Steel jaws would chip glass and let it slip, so each jaw of a laboratory clamp needs a soft cover.

- The jaw is a 1.2 mm steel plate, 21 mm wide and, once bent to a V, 21.5 mm long; the top of the bend is 10.5 mm from the tip. Its inside radius is 7.4 mm; its flanks slope 15° toward the tip and 35° toward the arm.
- A round-backed rib 7.6 mm wide joins it from the arm. The rib's top lies 3.4 mm below the top of the bend's outer face.
- Glass is 12 to 40 mm across. A 12 mm tube must still touch both flanks.
- Normal grip is 22 N on a 14 mm tube; forced grip is 114 N there and up to 180 N on the widest glass. Two covers together must resist a 10 N pull along the glass.
- The cover must stay on when glass is pulled out.
- 5 to 60 °C, water and 70% ethanol.
- 40,000 a year, from one mould.

I make the cover a closed sleeve that stretches over the jaw, so it needs no glue. TPE of 70 Shore A yields on the glass and gives friction. The pocket is 0.04 mm under the steel on both faces and 0.3 mm under it at each side edge, and the V bend helps to keep the sleeve from sliding off. The stretch across the width holds the cover on: the pocket is 20.4 mm wide for the 21 mm jaw, and soft TPE is moulded to about ±0.2 mm, so even the widest pocket, 20.6 mm, is 0.4 mm under the jaw. With only 0.04 mm at the side edges too, a pocket could come out 0.12 mm wider than the jaw, and the cover would be loose.

The skin is 1.4 mm thick, which brings the jaw's 7.4 mm radius down to 6 mm: exactly the radius of a 12 mm tube, which therefore reaches both flanks. The side rims are 1.9 mm thick and the tip rim 1.6 mm, with rounded edges.

The sleeve is moulded round a blade shaped like the jaw and stripped off it, so the end toward the arm is an open mouth. The pocket includes a channel for the rib, and the mouth is cut at an 18° slant across it.

The model, in CadQuery:

```python
"""Jaw cover, drawn in place on its arm.

The origin is the arm's pivot; the jaw's tip lies toward -x, the bend's outer face toward +y.
"""

from math import cos, radians, sin
import cadquery as cq

SHEET, STUD_Y = 1.2, 7.8
RIB = (14.2, 3.8)  # runs on into the jaw plate and stiffens its neck
RIB_START, RIB_END = -50, -30
NECK_R = 1.2
FLARE_X = -34
ARM_BOTTOM, ARM_TOP = -10, 20  # the room that an arm is formed in
JAW_APEX, JAW_R, ROOT_SLOPE, TIP_SLOPE, FLANK = (-51, 17), 8, 35, 15, 17  # middle of the sheet
TIP_X = -61.5
JAW_WIDTH = 21
JAW_CORNER_R = 2
SKIN, SKIN_RIM, SKIN_R, SKIN_BLEND_R = 1.4, 1.6, 1.6, 2
MOUTH, MOUTH_SLANT = (-40, 10), 18
STRETCH, SIDE_STRETCH = 0.04, 0.3  # the pocket is so much under the steel on each face, and at each side edge


def channel(inset):
    """The room under a channel's outer face, or under a face that lies inset from it."""
    back, r = RIB[0] - inset, RIB[1] - inset
    return (
        cq.Workplane("YZ", origin=(RIB_START, 0, 0))
        .moveTo(back - r, r)
        .lineTo(ARM_BOTTOM, r)
        .lineTo(ARM_BOTTOM, -r)
        .lineTo(back - r, -r)
        .threePointArc((back, 0), (back - r, r))
        .close()
        .extrude(RIB_END - RIB_START)
    )


def jaw_room(above):
    """The room under a face that lies so far above the middle of the jaw's sheet."""
    apex = (JAW_APEX[0], JAW_APEX[1] + above)
    centre = (JAW_APEX[0], JAW_APEX[1] - JAW_R)
    ends = []
    for slope, way in ((TIP_SLOPE, -1), (ROOT_SLOPE, 1)):
        s, c = sin(radians(slope)), cos(radians(slope))
        tangent = (centre[0] + way * (JAW_R + above) * s, centre[1] + (JAW_R + above) * c)
        ends.append((tangent, (tangent[0] + way * FLANK * c, tangent[1] - FLANK * s)))
    (front, tip), (rear, root) = ends
    return (
        cq.Workplane("XY")
        .moveTo(*front)
        .threePointArc(apex, rear)
        .lineTo(*root)
        .lineTo(root[0], ARM_BOTTOM)
        .lineTo(tip[0], ARM_BOTTOM)
        .lineTo(*tip)
        .close()
        .extrude(JAW_WIDTH, both=True)
    )


def arm_form(inset, neck_r):
    """Channel and jaw in one, inset from the arm's outer face and blended at the neck."""
    neck = cq.selectors.BoxSelector(
        (RIB_START, STUD_Y / 2, -JAW_WIDTH / 2),
        (RIB_END - 0.5, ARM_TOP, JAW_WIDTH / 2),
        boundingbox=True,
    )
    return channel(inset).union(jaw_room(SHEET / 2 - inset)).edges(neck).fillet(neck_r)


def rounded_block(x, length, height, width, corner_r):
    """A block from x on and from y = 0 up, with its upright edges rounded."""
    return (
        cq.Workplane("XY", origin=(x, 0, 0))
        .box(length, height, width, centered=(False, False, True))
        .edges("|Y")
        .fillet(corner_r)
    )


def beyond_mouth():
    """All that lies past the slanted mouth."""
    slant = radians(MOUTH_SLANT)
    plane = cq.Plane(origin=(*MOUTH, 0), xDir=(0, 0, 1), normal=(cos(slant), -sin(slant), 0))
    return cq.Workplane(plane).rect(200, 200).extrude(100)


def cover_pocket():
    """The room in a cover for the jaw plate and the rib, drawn on past the mouth."""
    return (
        arm_form(STRETCH, NECK_R)
        .cut(jaw_room(STRETCH - SHEET / 2))
        .intersect(rounded_block(TIP_X, FLARE_X - TIP_X, ARM_TOP, JAW_WIDTH - 2 * SIDE_STRETCH, JAW_CORNER_R))
    )


cover = (
    arm_form(-SKIN, SKIN_BLEND_R)
    .cut(jaw_room(-SHEET / 2 - SKIN))
    .intersect(
        rounded_block(TIP_X - SKIN_RIM, -TIP_X, 2 * ARM_TOP, JAW_WIDTH + 2 * SKIN_RIM, JAW_CORNER_R + SKIN)
    )
    .cut(beyond_mouth())
)
rims = cover.faces().filter(lambda f: abs(f.normalAt().y) < 0.001)
cover = rims.edges().filter(lambda e: abs(e.tangentAt(0.5).y) < 0.9).fillet(SKIN_R)

result = cover.cut(cover_pocket())
```
